- The end segment of a prosthetic finger, from the middle joint to the tip.
- Datum: the joint's axis and the finger's middle plane; x runs to the tip.
- The finger's inner segment ends in a tongue, 8.4 mm wide and 7.4 mm in radius, with a bush, 9 mm long, for a 3 mm pin, 16 mm long.
- A metal crank, 2 mm thick, bends the segment. It is a disc of 7.8 mm radius with a tail 6 mm wide that ends at x = 16. It lies on one side, its outer face 8 mm from the middle plane. A link runs past at 8.2 mm. The pin is pressed into the crank.
- A rubber pad, 1.5 mm thick and 10 wide, covers the gripping side: flat for 13.5 mm, then 8 mm sloping up at 30° to meet the thumb's pad.
- Blow at the tip: 34 N across the finger.
- Reach: at most 38 mm from the joint.
- Sweat, splashes. 200 a year.

A blow of 34 N at the tip bends the joint with 34 × 0.034 = 1.2 N m, all of it through the crank. So the crank is let into the side and bonded, and its tail bears against the nylon along its straight flank, which is 4.6 mm long with its middle 10.7 mm from the axis. The nylon stands about 1.4 mm high there: about 108 N on 6.4 mm², or 17 MPa. PA12 yields near 45 MPa and takes that, and printing gives pocket, slot and rounded tip in one piece.

The joint end is a fork, 16 mm wide and 7.8 mm in radius, with a 9.2 mm slot that leaves the tongue 0.4 mm each side, but its longer bush only 0.1 mm. A slot that prints tight is filed until the bush goes in freely. On the crank's side the ear is 1.4 mm thick under the metal.

The pin's hole is 3.3 mm, clear of the pin, because the crank places it better than a printed hole would.

The segment tapers to a blunt tip 34 mm from the joint. The pad's seat is cut to the pad's own line, with a 5 mm radius at the bend, so the pad is backed all along.

The model, in CadQuery:

```python
"""Distal."""

import math
import cadquery as cq

AXLE_D = 3
MIDDLE_HALF = 4.2
TIP_EAR_R = 7.8
FINGER_HALF = 8
JOINT_GAP = 0.4
DISTAL = ((3, -7.1, 7.1, -7.7, 7.7, 3.6), (11, -7.5, 7, -7.6, 7.6, 3.2), (20, -7.6, 5.8, -7.2, 7.2, 2.9), (34, -7.6, 3.4, -6.2, 6.2, 2.7))
PAD_BEND = 30
PAD_BEND_R = 5
TIP_PAD, TIP_PAD_AT = (13.5, 8, 10), (12.5, -6.4)  # length of its flat and of its sloping end, width; where its back begins
CRANK_T, CRANK_TAIL, CRANK_TAIL_W = 2, 13, 6
PRINTED_HOLE = AXLE_D + 0.3
FAR = 400


def section(x, y0, y1, z0, z1, n):
    """The outline across X at x: y0 to y1 wide at mid height, z0 to z1 high; n: 2 an ellipse, 6 nearly square."""
    y, half, mid, edges = (y0 + y1) / 2, (y1 - y0) / 2, (z0 + z1) / 2, []
    for high in (z1 - mid, z0 - mid):
        turns = [k * math.pi / 400 for k in range(401)]
        rise = [abs(math.sin(t)) ** (2 / n) if 0 < k < 400 else 0 for k, t in enumerate(turns)]
        fine = [cq.Vector(x, y + half * math.copysign(abs(math.cos(t)) ** (2 / n), math.cos(t)), mid + high * r) for t, r in zip(turns, rise)]
        run = [0]
        for a, b in zip(fine, fine[1:]):
            run.append(run[-1] + (b - a).Length)
        points = [fine[0]]
        for k in range(1, 12):
            s = run[-1] * k / 12
            i = max(j for j, r in enumerate(run) if r <= s)
            points.append(fine[i] + (fine[i + 1] - fine[i]) * ((s - run[i]) / (run[i + 1] - run[i])))
        points.append(fine[-1])
        ways = [cq.Vector(0, 0, math.copysign(run[-1] / 12, way * high)) for way in (1, -1)]
        edges.append(cq.Edge.makeSpline(points, tangents=ways, parameters=list(range(13)), scale=False))
    return cq.Wire.assembleEdges(edges)


def domed(row, depth):
    """Rows that close an end over depth."""
    x, y0, y1, z0, z1, n = row
    y, mid = (y0 + y1) / 2, (z0 + z1) / 2
    return [(x + depth * (1 - math.sqrt(1 - f * f)), y + (y0 - y) * f, y + (y1 - y) * f, mid + (z0 - mid) * f, mid + (z1 - mid) * f, n)
            for f in (0.15, 0.3, 0.45, 0.6, 0.75, 0.87, 0.95, 1)]


def even(rows, count):
    """Rows at even steps, on curves that pass through the given ones and never overshoot them."""
    steps = [math.hypot(b[0] - a[0], max(abs(v - u) for u, v in zip(a[1:5], b[1:5]))) for a, b in zip(rows, rows[1:])]
    rates = [[(v - u) / h for u, v in zip(a, b)] for a, b, h in zip(rows, rows[1:], steps)]
    slopes = [rates[0], *([2 * p * q / (p + q) if p * q > 0 else 0 for p, q in zip(a, b)] for a, b in zip(rates, rates[1:])), rates[-1]]
    out = []
    for i in range(count):
        s, k = i * sum(steps) / (count - 1), 0
        while k < len(steps) - 1 and s > steps[k]:
            s, k = s - steps[k], k + 1
        t, h = s / steps[k], steps[k]
        out.append([(1 + 2 * t) * (1 - t) ** 2 * a + t * (1 - t) ** 2 * h * p + t * t * (3 - 2 * t) * b + t * t * (t - 1) * h * q
                    for a, b, p, q in zip(rows[k], rows[k + 1], slopes[k], slopes[k + 1])])
    return out


def body(rows, tip, count):
    """A smooth solid along X through rows (x, y0, y1, z0, z1, n).
    tip: the depth of a dome that closes the last row."""
    rows = [*rows[:-1], *domed(rows[-1], -tip)[::-1]]
    return cq.Workplane(obj=cq.Solid.makeLoft([section(*r) for r in even(rows, count)]))


def pad_seat(size):
    """What a digit's tip gives up to its pad."""
    flat, end, width = size
    x, y = TIP_PAD_AT
    angle = math.radians(PAD_BEND)
    end_x, end_y = flat + 2 * end * math.cos(angle), 2 * end * math.sin(angle)
    return (
        cq.Workplane("XY", origin=(x, y, -width))
        .polyline([(0, 0), (flat, 0), (end_x, end_y), (end_x, end_y - 20), (0, -10)])
        .close()
        .extrude(2 * width)
        .edges("|Z")
        .edges(cq.selectors.NearestToPointSelector((x + flat, y, 0)))
        .fillet(PAD_BEND_R)
    )


def crank_room(grow):
    plane = cq.Workplane("XY", origin=(0, 0, FINGER_HALF - CRANK_T))
    width = CRANK_TAIL_W + 2 * grow
    tail = plane.center(CRANK_TAIL / 2, 0).slot2D(CRANK_TAIL + width, width).extrude(FAR)
    return (
        plane.circle(TIP_EAR_R + grow)
        .extrude(FAR)
        .union(tail)
        .edges("|Z")
        .filter(lambda e: 0 < e.Center().x < TIP_EAR_R + grow - 0.1)
        .fillet(2 - grow)
    )


slot = MIDDLE_HALF + JOINT_GAP
slot_room = cq.Workplane("XY", origin=(-FAR, -FAR, -slot)).box(FAR + TIP_EAR_R + 0.2, 2 * FAR, 2 * slot, centered=False)

tip = (
    cq.Workplane("XY")
    .cylinder(2 * FINGER_HALF, TIP_EAR_R)
    .edges("%CIRCLE")
    .fillet(1)
    .union(body(DISTAL, tip=7, count=16))
    .cut(slot_room)
    .cut(crank_room(0.2))
    .cut(cq.Workplane("XY").cylinder(FAR, PRINTED_HOLE / 2))
    .cut(pad_seat(TIP_PAD))
)

result = tip
```
